Three motor leads run along the top of each quadcopter arm, beneath the propeller. They need protection and must never rise into the blades, even if whatever holds the protection to the arm lets go.

Distances run inboard from the motor's axis, heights from the arm's flat top.

1. The arm is aluminium, 10 mm wide.
2. The leads are 2.2 mm thick and lie side by side, 6.7 mm across in all. They leave a sleeve at 27 mm and reach the body plate at 141.8 mm. They climb over this plate, whose top is 3 mm up, and bend aside to their solder pads. They are fixed only there and in the motor, at 11.5 mm. The shortest lead is at least 149 mm long between these fixings, which lie 143 mm apart in a straight line.
3. Screw heads come within 6.1 mm of the arm's centre line, on one side, at 24 and 32 mm.
4. Blades pass 23 mm above the arm.
5. The leads can be drawn out for repair.
6. Outdoors, -10 to 40 °C; 20,000 a year.

An open channel would release the leads as soon as it came off the arm. A closed duct stays threaded on them, and they can still be pulled out endways.

One constant section suits extrusion in PVC, sawn to 110 mm. That nearly fills the run between sleeve and body plate. The duct is 9 mm wide and 6.5 mm high with 1 mm walls. Its 7 mm bore takes the 6.7 mm row of leads side by side. The bore is 4.5 mm high, so that on 1 mm of tape the leads can leave it with their undersides up to 4.3 mm above the arm, clear of the body plate's 3 mm. The width stays within the 10 mm arm and clears the screw heads by 1.6 mm.

The flat base is meant for foam tape. PVC expands more than aluminium: over 30 °C each end moves about 47e-6 x 30 x 55 = 0.08 mm, which 1 mm of foam takes in shear. The two upper edges are bevelled.

If the tape lets go, only the leads hold the duct down, and as drawn that is not enough. Its top lies 7.5 mm above the arm, 15.5 mm below the blades. With the duct's outer end at 31 mm, a rise of 15.5 mm takes up √(19.5² + 15.5²) - 19.5 = 5.4 mm in the 19.5 mm of lead from the motor, and 15.5² / (2 x 110) = 1.1 mm in the duct's tilt, 6.5 mm in all. The leads' bend yields 149 - 143 = 6 mm when it opens, and 2 mm of slack from soldering makes this 8 mm: the duct can reach the blades.

Two cable ties, 2.5 mm wide, must therefore go round duct and arm, at 60 and 120 mm, drawn snug and with their heads beside the arm. If the tape lets go, the ties hold the duct down; if a tie breaks, the tape does. The leads can still be pulled out endways.

The part in FreeCAD (millimetres):

```python
"""Lead cover. A closed duct along x. A motor's three leads are threaded through it, so that it stays captive on them and they come out without breaking its bond.
x = 0 is its inboard end, 141 mm from the motor's axis, and +x points toward the motor; z = 0 is its base, 1 mm above the arm on its tape."""

import FreeCAD as App
import Part
from FreeCAD import Vector

COVER_W = 9
COVER_H = 6.5
COVER_WALL = 1
COVER_EDGE = 0.8
COVER_L = 110


def profile(corners):
    """A closed outline."""
    points = [Vector(0, x, y) for x, y in corners]
    return Part.Face(Part.makePolygon(points + points[:1]))


def across_x(half):
    """An outline's half, and its mirror image about x = 0."""
    return [*half, *[(-x, y) for x, y in reversed(half) if x]]


def cover_section(inset=0):
    """The cover's outside, or its bore so far within."""
    half, top, edge = COVER_W / 2 - inset, COVER_H - inset, COVER_EDGE - inset / 2
    return across_x([(half, inset), (half, top - edge), (half - edge, top)])


outside = profile(cover_section()).extrude(Vector(COVER_L, 0, 0))
bore = profile(cover_section(COVER_WALL)).extrude(Vector(COVER_L, 0, 0))
cover = outside.cut(bore)

result = cover
Part.show(result)
```
